A live copper stud carries 350 A of weld return current through an earthed steel wall. Please design the insulator round it; 40 a year.

Zero is the wall's outer face, with outward positive. The wall is 20 mm thick and has a 26 mm hole. The stud is 20 mm in diameter and runs from -35 to +35 mm. At its outer end it is bolted to a copper ring whose underside is at 35 mm. The ring stands on supports of its own, which set its height, so the insulator must not lift it. At the inner end a cable lug is bolted to the stud.

Beside the stud, the edge of a steel flange 16 mm high comes within 16 mm of the stud's axis. The whole assembly turns over slowly, so the insulator has to stay put in any position. The stud gets warm, and copper dust may settle nearby.

The stud warms up and the part must keep its shape, so I choose phenolic laminate over a thermoplastic. It is turned in two chuckings.

The bore is 20.2 mm, which slides over the stud. Inside the wall the outside is 25.6 mm, a loose fit in the 26 mm hole, and 2.7 mm of laminate separates copper from steel. This neck runs to -26 mm, so 6 mm stand out behind the wall and lengthen the path along the surface.

Outside the wall the diameter grows to 30 mm. That gives a wall of 4.9 mm and a shoulder that can't pass through the hole, and leaves 1 mm to the steel flange.

The upper end stops at 34.8 mm, 0.2 mm below the copper ring. The ring therefore rests on its own supports, yet it traps the bush in every position without a screw or glue.

The part in CadQuery (millimetres):

```python
"""Return bush."""

import cadquery as cq

END_T = 20
STANDOFF_D = 30
STANDOFF_H = 35
EDGE = 0.5  # every outer corner has a lead-in chamfer

STUD_HOLE = 26
STUD_D = 20

shank = (
    cq.Workplane("XY")
    .circle((STUD_HOLE - 0.4) / 2)
    .extrude(-(END_T + 6))
    .faces("<Z")
    .edges()
    .chamfer(EDGE)
)

bush = (
    cq.Workplane("XY")
    .circle(STANDOFF_D / 2)
    .extrude(STANDOFF_H - 0.2)
    .edges("%CIRCLE")
    .chamfer(EDGE)
    .union(shank)
    .faces(">Z")
    .workplane(origin=(0, 0, 0))
    .hole(STUD_D + 0.2)
    .edges(cq.selectors.RadiusNthSelector(0))
    .chamfer(EDGE)
)

result = bush
```
